Design the column between a small robot arm and the head of an underwater gripper. It stays on the arm; the head comes off often, by one screw from below. Datum: the arm's face, on its axis.

- Arm: ISO 9409-1-31.5-4-M5, with M5 threads on a 31.5 mm circle at 45°, 135°, 225° and 315°, a 20 mm pilot bore and a hole for a 5 mm dowel at 270°. The dowel is pressed into the column.
- Head: a 20 mm seat, 3 mm deep, with a 5 mm floor. The floor has a central hole for an M6 × 16 screw and a 3.1 mm hole at radius 6.5 mm, 270°.
- Valves on the head rise 37 mm above the seat's rim and come within 22 mm of the axis. They must stay below the arm's face.
- A hose bracket hangs 10 mm down from the arm's face, on an M3 screw that enters radially at 90°, 3 mm below that face.
- Load: 0.25 kg plus 1.5 N.
- Splashed with fresh water.
- 10 a year.

Length comes first: 3 mm in the seat and 37 mm of valves make 40. The riser is 51 mm long below the arm's face, which leaves 11 mm above the valves. The loads are trifling beside a 20 mm column.

Nearly every surface is round, so it is turned from aluminium 6061 bar at both ends, then drilled in a jig and anodised. The top is a 40 mm disc, 6 mm thick. M5 cap heads on the 31.5 mm circle reach just to its edge and stand 1.5 mm clear of the column. A 2.5 mm high pilot centres it on the arm.

The foot has 15 mm of M6 thread, of which the screw uses 11, and a hole for a 3 mm dowel that fixes the head's angle. Above the thread a 16 mm bore leaves a 2 mm wall and saves about 21 g. A 3 mm hole at its bottom drains splashed water.

CAD program (build123d, mm):

```python
"""Riser. Its foot is z = 0, and its arm face RISER_L."""

import math
from build123d import *

EDGE = 0.3  # broken edges and lead-ins
DOWEL_D = 3
DOWEL_DEPTH = 6
DOWEL_FIT = 0.02  # both dowels are pressed into the riser
THREAD_DEPTH, TAP_HOLE_DEPTH = 7, 8.5
REAM_STOCK, DRILL_ANGLE = 0.2, 118
RISER_D = 20
RISER_L = 51
RISER_ROUND = 1
RISER_BORE, RISER_FLOOR, RISER_DOWEL_R = 16, 15, 6.5
DRAIN_D = 3  # lets splashed water out of the riser's bore
ARM_D, ARM_T = 40, 6
PILOT_D, PILOT_H, PILOT_PLAY, PILOT_LEAD = 20, 2.5, 0.02, 0.5
BOLT_CIRCLE, BOLT_ANGLES, DOWEL_ANGLE = 31.5, (45, 135, 225, 315), 270
ARM_DOWEL_D = 5
ARM_DOWEL_DEPTH = 4.5
KNOCK_OUT_D = 2.8
M3 = 3
M3_PITCH = 0.5
M5_CLEAR = 5.5
M6 = 6
TOP = (Align.CENTER, Align.CENTER, Align.MAX)
FLIP = Rot(180, 0, 0)


def polar(r, angle):
    return r * math.cos(math.radians(angle)), r * math.sin(math.radians(angle))


def turned(points):
    """A body of revolution about Z through (r, z)."""
    with BuildPart() as part:
        with BuildSketch(Plane.XZ):
            with BuildLine():
                Polyline(*points, close=True)
            make_face()
        revolve(axis=Axis.Z)
    return part.part


ARM_BOLTS = [polar(BOLT_CIRCLE / 2, a) for a in BOLT_ANGLES]
ARM_DOWEL = polar(BOLT_CIRCLE / 2, DOWEL_ANGLE)
RISER_DOWEL = polar(RISER_DOWEL_R, DOWEL_ANGLE)
CLAMP_SEAT = Plane((0, ARM_D / 2, RISER_L - ARM_T / 2), x_dir=(-1, 0, 0), z_dir=(0, 1, 0)).location
DRAIN = Plane((0, RISER_D / 2, RISER_FLOOR + DRAIN_D / 2 + EDGE), z_dir=(0, 1, 0)).location


def blind_hole(d, depth):
    """From z = 0 downward, with a lead-in."""
    return turned([(0, 0), (d / 2 + EDGE, 0), (d / 2, -EDGE), (d / 2, -depth), (0, -depth)])


def drill_point(d):
    return turned([(0, 0), (d / 2, 0), (0, -d / 2 / math.tan(math.radians(DRILL_ANGLE / 2)))])


def tapped_hole():
    """M3, from z = 0 downward."""
    with BuildPart() as hole:
        add(blind_hole(M3, THREAD_DEPTH))
        Cylinder((M3 - M3_PITCH) / 2, TAP_HOLE_DEPTH, align=TOP)
    return hole.part


column, disc, pilot = (RISER_D - PILOT_PLAY) / 2, ARM_D / 2, (PILOT_D - PILOT_PLAY) / 2
under, top = RISER_L - ARM_T, RISER_L + PILOT_H
with BuildPart() as riser:
    with BuildSketch(Plane.XZ) as profile:
        with BuildLine():
            Polyline((0, 0), (column, 0), (column, under), (disc, under), (disc, RISER_L), (pilot, RISER_L), (pilot, top), (0, top), close=True)
        make_face()
        foot, neck, _, nose = profile.vertices().group_by(Axis.X)[1].sort_by(Axis.Y)
        chamfer([foot, nose], PILOT_LEAD)
        chamfer(profile.vertices().group_by(Axis.X)[-1], EDGE)
        fillet(profile.vertices().sort_by_distance(neck)[0], RISER_ROUND)
    revolve(axis=Axis.Z)
    with Locations((0, 0, top)):
        add(blind_hole(RISER_BORE, top - RISER_FLOOR), mode=Mode.SUBTRACT)
    with Locations(FLIP):
        add(blind_hole(M6, RISER_FLOOR), mode=Mode.SUBTRACT)
    with Locations(Pos(*RISER_DOWEL) * FLIP):
        add(blind_hole(DOWEL_D - DOWEL_FIT, DOWEL_DEPTH), mode=Mode.SUBTRACT)
    with Locations(*[(x, y, RISER_L) for x, y in ARM_BOLTS]):
        add(blind_hole(M5_CLEAR, ARM_T), mode=Mode.SUBTRACT)
    with Locations((*ARM_DOWEL, RISER_L)):
        add(blind_hole(ARM_DOWEL_D - DOWEL_FIT, ARM_DOWEL_DEPTH), mode=Mode.SUBTRACT)
        add(Pos(0, 0, -ARM_DOWEL_DEPTH) * drill_point(ARM_DOWEL_D - REAM_STOCK), mode=Mode.SUBTRACT)
        Cylinder(KNOCK_OUT_D / 2, ARM_T, align=TOP, mode=Mode.SUBTRACT)
    with Locations(CLAMP_SEAT):
        add(tapped_hole(), mode=Mode.SUBTRACT)
    with Locations(DRAIN):
        Cylinder(DRAIN_D / 2, RISER_D - RISER_BORE, align=TOP, mode=Mode.SUBTRACT)

result = riser.part
```
